A tinted window pane has to stay fixed to the inside of a printed desk robot's face, with nothing showing from outside.

- Pane: flat acrylic, 25 x 14 mm, corners R2.
- Face: a flat lip round a 17 x 9 mm window with R1.5 corners, on the same centre as the pane.
- A finger pushes the pane inward, away from the lip, with up to 30 N.
- The joint may take up no more than 0.15 mm of depth, because a display lies close behind.
- No part of it, and no squeezed-out adhesive, may appear in the window.
- Dry indoor use at 10 to 35 °C, 300 joints a year, made by hand.

Liquid glue could creep into the window, so I use double-sided PET tape, 0.1 mm thick, cut as a frame. Its outline equals the pane's, which makes it easy to line up by hand.

The opening is 17.8 x 9.8 mm, so the tape stays 0.4 mm back from the window's edge. That leaves bands 3.6 mm wide at the sides and 2.1 mm above and below, about 175 mm² in all.

The push pulls the joint apart: 30 N on 175 mm² is 0.17 MPa on average. The stress is higher along the inner edge, where the pane bends, so creep there has to be tried on a first unit.

The frame is laser-cut between its liners, which keeps it flat and needs no die.

CAD program (build123d, mm):

```python
"""Pane tape. A frame of double-sided PET tape, round the window."""

from build123d import *

WINDOW_W = 17
WINDOW_H = 9
WINDOW_R = 1.5
PANE_W = 25
PANE_H = 14
PANE_R = 2
TAPE_T, TAPE_GAP = 0.1, 0.4  # the tape stays back from the window's edge


def round_window(margin):
    """Width, height and corner radius of an outline that stands off the window by margin."""
    return WINDOW_W + 2 * margin, WINDOW_H + 2 * margin, WINDOW_R + margin


thickness = TAPE_T
opening = round_window(TAPE_GAP)

with BuildPart() as sheet:
    with BuildSketch():
        RectangleRounded(PANE_W, PANE_H, PANE_R)
        if opening:
            RectangleRounded(*opening, mode=Mode.SUBTRACT)
    extrude(amount=thickness)

result = sheet.part
```
